Outer half of a walking toy's right thigh, with an armoured look. Positions are mm from the hip axis; "out" is from the toy's middle.

- The inner half meets it in a plane 19.9 out at the hip, leaning outward by 3.8° on the way down. Two 4.1 mm posts on that half, with 3.8 mm noses (0.6 mm long, beyond the ends given here) and pilots for 2.2 × 6.5 mm screws, end 20.4 out (6.2 rearward, 3.0 below) and 22.4 out (11.6 rearward, 25.2 below).
- The 4 mm hip axle ends 23.5 out. A 7 mm clip on it reaches 20.85.
- A 3 mm knee pin, 1.9 forward and 33.7 below, presses with 100 N. The hub on it, 5.4 mm across, ends 26.1 out; the shin starts at 28.8.
- The link that carries this hub runs up inside the thigh, 22.5 to 25.1 out. Its fork rides on a 4.4 mm crank pin, which ends 26.0 out and circles at a radius of 2.4 about a point 4.0 rearward and 13.2 below.
- A strut's eye turns on a fixed 2.5 mm rod, 12.1 rearward and 6.1 below, and must not slide off. Its face is 21.0 out and the rod's end 24.5. The thigh swings 17° past it.
- The forearm passes 34 out.
- 200,000 a year.

This half closes the leg and keeps its moving pieces in place. At the knee, a bearing 2.35 mm long, with 1.75 mm of it straight, faces the hub with 0.1 mm of float. 100 N on the 3 mm pin makes 100 / (3 × 1.75) = 19 MPa, about half of what ABS yields at.

At the hip, a pocket clears the clip, and a 4.1 mm socket beyond it supports the axle's end.

The rod has no clip of its own. An oblong wall, drawn round the rod's path as the thigh swings, stands 0.3 mm outside the strut's eye and keeps it on. The rod's end moves freely inside the wall.

Two screw wells meet the inner half's posts. Short webs join the upper well to the hip boss and the oblong wall, so they stiffen each other.

The shell is moulded in ABS with 1.7 mm walls. Raised plates and a rimmed recess give the armour. All of it draws outward or inward, without slides.

The model, in CadQuery:

```python
"""Right thigh outer.

X points rearward, Y up from the floor, and Z = 0 is the toy's middle. The hip axis is at X -4, Y 97.2.
The shape is drawn as a left thigh, with +Z outward, and mirrored at the end, so that the finished part lies on -Z.
"""

import math
import cadquery as cq


def onward(start, length, lean):
    """The point at that distance from another, so many degrees off the vertical."""
    return (start[0] + length * math.sin(math.radians(lean)), start[1] + length * math.cos(math.radians(lean)))


WALL, DRAFT, BOSS_DRAFT = 1.7, 2.0, 0.6
LEAN = 2  # how far the first and last face of a body lean in
CLEAR_D = 2.4
WELL_D = 4.7
WELL_WALL = 1.1
WELL_FLOOR = 1.7
SPIGOT_D = 3.8
SPIGOT_IN = 0.6
SLIP, PLAY = 0.1, 0.1  # on the diameter: a piece that is located, a bearing on a steel pin
CRANK, HIP, KNEE = (0, 84), (-4, 97.2), (-5.9, 63.5)
MODULE, STAGE = 0.5, (10, 33)  # pinion and wheel at the crankshaft
ROD = onward(CRANK, MODULE * sum(STAGE) / 2, 49)
CRANK_ANGLE, HIP_THROW = 308, 2.0
STRUT_Z = 19.9
STRUT_T = 2.2
ROD_D = 2.5
KNEE_PIN_D = 3.0
KNEE_HUB = (5.4, 8.0)
KNEE_PAD = 6.45
KNEE_FLOAT = 0.1
HIP_AXLE_D = 4.0
HIP_BOSS_D = 7.2
HIP_CLIP, HIP_GROOVE = (3.2, 7.0, 0.6), (20.2, 20.85)  # DIN 6799: groove, outside, thickness
LEG_SEAM = (26.3, -0.066)  # the parting plane: Z at Y = 0, and its slope

# Sculpted bodies. Each row is (place along it, from and to across it, depth on +Z).
# full: 0 is an ellipse, 1 nearly square; open: the lower end has no wall
THIGH = dict(
    rows=[(68.6, -11, 10.2, 8.8), (73, -11.7, 11.8, 9.6), (82, -12.6, 13.6, 10.3), (91, -12, 14.2, 9.3), (97, -10.6, 11.8, 6.8), (102.3, -8.6, 4.6, 3)],
    full=0.55,
    open=False,
)
KNUCKLE = dict(rows=[(58.2, -10.2, 9.9, 6.3), (63.5, -11.5, 10, 6.4), (73.5, -10.8, 10, 6.6)], full=0.8, open=True)
THIGH_ARMOUR = [(-16, 92.6), (16, 90.6), (16, 70.4), (-5.6, 70.4), (-7.6, 76), (-10.6, 80), (-16, 81.2)]
THIGH_PAD = [(-8.4, 78.6), (-8.6, 82.4), (-5.6, 82.4), (-5.6, 78.6)]
THIGH_PORT = [(-8.8, 85.4), (-8.6, 89.4), (-6.6, 91.4), (-3.8, 89.4), (-3.8, 85.4), (-6.4, 83.4)]  # a rimmed recess on the outer side
THIGH_SCREWS = [((2.2, 94.2), 20.4), ((7.6, 72), 22.4)]  # each with the level at which its boss and well meet
THIGH_POST_ROOM = 4.5
THIGH_WEB, HIP_WEB, THIGH_WEB_W = [(4.3, 91.2), (5.7, 94.3)], (-0.9, 95.7), 2.2  # join the upper well to the strut's guide and to the hip's boss


def tan(degrees):
    return math.tan(math.radians(degrees))


def level(y):
    """Z of the parting plane at height y."""
    return LEG_SEAM[0] + LEG_SEAM[1] * y


def grown(points, by):
    """A polygon with each side moved outward."""
    p = [complex(*q) for q in points]
    way = math.copysign(1, sum((a.conjugate() * b).imag for a, b in zip(p, p[1:] + p[:1])))
    out = [-1j * way * (b - a) / abs(b - a) for a, b in zip(p, p[1:] + p[:1])]
    corners = [q + by * (m + n) / (1 + (m * n.conjugate()).real) for q, m, n in zip(p, out[-1:] + out, out)]
    return [(q.real, q.imag) for q in corners]


def flat(corners):
    return cq.Face.makeFromWires(cq.Wire.makePolygon(corners, close=True))


def closed(faces):
    """The solid inside a set of faces."""
    return cq.Workplane(obj=cq.Solid.makeSolid(cq.Shell.makeShell(faces)))


def prism(points, z0, z1, draft):
    """A polygon drawn at z0 and carried to z1; it narrows on the way by its draft."""
    a = [cq.Vector(x, y, z0) for x, y in points]
    b = [cq.Vector(x, y, z1) for x, y in grown(points, -abs(z1 - z0) * tan(draft))]
    return closed([flat(a), flat(b)] + [flat([a[k - 1], a[k], b[k], b[k - 1]]) for k in range(len(a))])


def turned(profile, at):
    """A solid of revolution about Z from its outline (radius, z), closed to the axis at both ends."""
    plane = cq.Plane(origin=(at[0], at[1], 0), xDir=(0.6, 0.8, 0), normal=(0.8, -0.6, 0))
    corners = [(0, profile[0][1]), *profile, (0, profile[-1][1])]
    return cq.Workplane(plane).polyline(corners).close().revolve(360, (0, 0), (0, 1))


def post(at, d, z0, z1, draft=BOSS_DRAFT):
    """A round boss or hole of diameter d at z0; it narrows toward z1 by its draft."""
    return turned([(d / 2, z0), (d / 2 - abs(z1 - z0) * tan(draft), z1)], at)


def along(stations, values, s, smooth=True):
    """A size between two rows, on a straight line or on a curve that never overshoots them."""
    s = min(max(s, stations[0]), stations[-1])
    k = min(sum(a <= s for a in stations), len(stations) - 1) - 1
    rates = [(v - u) / (b - a) for u, v, a, b in zip(values, values[1:], stations, stations[1:])]
    step = stations[k + 1] - stations[k]
    t = (s - stations[k]) / step
    if not smooth:
        return values[k] + rates[k] * step * t
    slopes = [rates[0], *(2 * p * q / (p + q) if p * q > 0 else 0 for p, q in zip(rates, rates[1:])), rates[-1]]
    return (1 + 2 * t) * (1 - t) ** 2 * values[k] + t * t * (3 - 2 * t) * values[k + 1] + t * (1 - t) * step * ((1 - t) * slopes[k] - t * slopes[k + 1])


def section(full, s, u0, u1, depth, lean):
    """Half an outline across the body, from rim to rim, with draft at both."""
    half = (u1 - u0) / 2
    a, b, c, d, e = (p + (q - p) * full for p, q in zip((0.45, 0.77, 0.9, 0.29, 1.2), (0.9, 1, 1, 0.8, 1)))
    high = depth * 128 / (14 * a + 42 * c + 70 * e)
    lean_in = a * high * tan(DRAFT)
    side_of = [(half, 0), (half - lean_in, a * high), (b * (half - lean_in), c * high), (d * (half - lean_in), e * high)]
    points = []
    for u, h in side_of + [(-u, h) for u, h in reversed(side_of)]:
        y = s + h * lean
        points.append(cq.Vector((u0 + u1) / 2 + u, y, level(y) + h))
    return cq.Edge.makeBezier(points)


def hull(form, inset=0.0, past=0.0):
    """The outer half of a body, with its skin moved in by inset; an open end runs on by past."""
    rows = form["rows"]
    stations = [r[0] for r in rows]
    end_wall = inset / math.cos(math.radians(LEAN))
    first = stations[0] + (-past if form["open"] else end_wall)
    last = stations[-1] - end_wall

    def size(column, way, s):
        values, rolls = [way * r[column] for r in rows], [math.radians(a) for a in range(-75, 76, 15)]
        return way * (min if inset > 0 else max)(along(stations, values, s + inset * math.sin(a)) - inset * math.cos(a) for a in rolls)

    def sizes(s):
        return (size(1, -1, s), size(2, 1, s), size(3, 1, s))

    # sections at even steps along the skin, so that the loft doesn't bulge
    fine, count = [first + (last - first) * k / 60 for k in range(61)], 13 if len(stations) > 3 else 7
    outline = [(s, *sizes(s)) for s in fine]
    run = [0]
    for a, b in zip(outline, outline[1:]):
        run.append(run[-1] + math.hypot(b[0] - a[0], math.dist(a[1:], b[1:]) / 1.5))
    sections = []
    for k in range(count):
        s = along(run, fine, run[-1] * k / (count - 1), False)
        share = (s - first) / (last - first)
        sections.append(section(form["full"], s, *sizes(s), (1 - 2 * share) * tan(LEAN)))

    loft = cq.Solid.makeLoft([cq.Wire.assembleEdges([e]) for e in sections])
    skin = [f for f in loft.Faces() if f.geomType() != "PLANE"]
    ends = [sections[0], sections[-1]]
    chords = [cq.Edge.makeLine(e.startPoint(), e.endPoint()) for e in ends]
    caps = [cq.Face.makeFromWires(cq.Wire.assembleEdges([e, chord])) for e, chord in zip(ends, chords)]
    rim = [e for f in skin for e in f.Edges() if abs(e.positionAt(0.5).z - level(e.positionAt(0.5).y)) < 1e-4]
    return closed([*skin, *caps, cq.Face.makeFromWires(cq.Wire.assembleEdges(rim + chords))])


def stencil(outline, draft=BOSS_DRAFT):
    """An outline carried out through the thigh's skin, where it has its drawn size."""
    z, deep = level(outline[0][1]), max(row[3] for row in THIGH["rows"])
    return prism(grown(outline, (deep + 2) * tan(draft)), z - 3, z + deep + 4, draft)


def boss(at, z, d, long=24):
    return post(at, d, z, z + long, -BOSS_DRAFT)


def well(at, z, long=24):
    """The well of a screw, its hole, and the recess for the spigot of the boss that it meets."""
    seat, recess = z + WELL_FLOOR, z + SPIGOT_IN
    steps = [(SPIGOT_D + SLIP + 0.4, z - 0.01), (SPIGOT_D + SLIP, z + 0.2), (SPIGOT_D + SLIP, recess), (CLEAR_D, recess), (CLEAR_D, seat), (WELL_D, seat), (WELL_D + 2 * long * tan(BOSS_DRAFT), seat + long)]
    return turned([(d / 2, k) for d, k in steps], at)


def bore(d, z0, z1, at, lead):
    """A shaft's hole with a lead-in at both mouths."""
    return turned([(d / 2 + lead + 0.05, z0 - 0.05), (d / 2, z0 + lead), (d / 2, z1 - lead), (d / 2 + lead + 0.05, z1 + 0.05)], at)


def slot(ends, width, z0, z1, draft):
    """A straight slot drawn at z0 and carried to z1; it narrows on the way by its draft."""
    (ax, ay), (bx, by) = ends
    length, end_width = math.hypot(bx - ax, by - ay), width - 2 * (z1 - z0) * tan(draft)
    plane = cq.Plane(origin=((ax + bx) / 2, (ay + by) / 2, z0), xDir=(bx - ax, by - ay, 0), normal=(0, 0, 1))
    return (
        cq.Workplane(plane)
        .slot2D(length + width, width)
        .workplane(offset=z1 - z0)
        .slot2D(length + end_width, end_width)
        .loft(ruled=True)
    )


def thigh_angle(turn):
    """The direction from the hip to its crank pin when the crank has turned on by so many degrees."""
    a = math.radians(CRANK_ANGLE + turn)
    return math.atan2(CRANK[1] + HIP_THROW * math.sin(a) - HIP[1], CRANK[0] + HIP_THROW * math.cos(a) - HIP[0])


def rod_place(swing):
    """Where the strut's rod stands in the thigh when the thigh has swung by that angle."""
    x, y = ROD[0] - HIP[0], ROD[1] - HIP[1]
    return (HIP[0] + x * math.cos(swing) + y * math.sin(swing), HIP[1] - x * math.sin(swing) + y * math.cos(swing))


KNEE_Z = level(KNEE[1])
swings = [thigh_angle(turn) - thigh_angle(0) for turn in range(0, 360, 10)]
arc, arc_w = [rod_place(min(swings)), rod_place(max(swings))], ROD_D + 0.8  # the room for the strut's rod
guide, clip_room = STRUT_Z + STRUT_T / 2 + 0.3, HIP_GROOVE[1] + 0.2

# Skin, with panels that stand proud of it
proud = hull(THIGH, -1.0)
port_recess = stencil(grown(THIGH_PORT, -0.8), -BOSS_DRAFT).cut(hull(THIGH, -0.2))
shell = (
    hull(THIGH)
    .union(stencil(THIGH_ARMOUR).intersect(hull(THIGH, -0.5)))
    .union(stencil(THIGH_PORT).intersect(proud))
    .union(stencil(THIGH_PAD).intersect(proud))
    .cut(port_recess)
    .union(hull(KNUCKLE))
)

# The outer end of the knee bearing, which faces the ear of the shin
shell = shell.union(post(KNEE, KNEE_HUB[0], KNEE_Z + KNEE_PAD, KNEE_Z + KNEE_PAD - 1.2, -DRAFT))

# The room inside, less the bosses and webs that stand in it
room = hull(THIGH, WALL).union(hull(KNUCKLE, WALL, 1.0))
for at, z in THIGH_SCREWS:
    room = room.cut(boss(at, z, WELL_D + 2 * WELL_WALL))
room = room.cut(boss(KNEE, KNEE_Z + KNEE_HUB[1] / 2 - 0.2, KNEE_HUB[0] + 0.2))
room = room.cut(boss(HIP, clip_room - 0.3, HIP_BOSS_D - 0.4))
room = room.cut(slot(arc, arc_w + 2.6, guide, 32, -1).cut(slot(arc, arc_w + 0.2, guide - 0.2, 32, 1)))  # keeps the strut on its rod
room = room.cut(slot(THIGH_WEB, THIGH_WEB_W, guide + 0.2, 32, -BOSS_DRAFT))
room = room.cut(boss(HIP_WEB, clip_room + 0.2, THIGH_WEB_W))
shell = shell.cut(room)

# Screws
for at, z in THIGH_SCREWS:
    shell = shell.cut(well(at, z))
for at, z in THIGH_SCREWS:
    shell = shell.cut(post(at, THIGH_POST_ROOM, z, level(at[1]) - 1, -DRAFT))

# The recess for the link's hub, and the hole for the knee pin
knee_face = KNEE_Z + KNEE_HUB[1] / 2 + KNEE_FLOAT
shell = shell.cut(post(KNEE, KNEE_HUB[0] + 0.6, knee_face, KNEE_Z - 1, -DRAFT))
shell = shell.cut(bore(KNEE_PIN_D + PLAY, knee_face, KNEE_Z + KNEE_PAD, KNEE, 0.3))

# The outer bearing of the hip; its floor follows the skin
shell = shell.cut(post(HIP, HIP_CLIP[1] + 0.4, clip_room, 18, -DRAFT))
shell = shell.cut(bore(HIP_AXLE_D + PLAY, clip_room, 30, HIP, 0.3).intersect(hull(THIGH, WALL - 0.5)))

result = shell.mirror("XY")
```
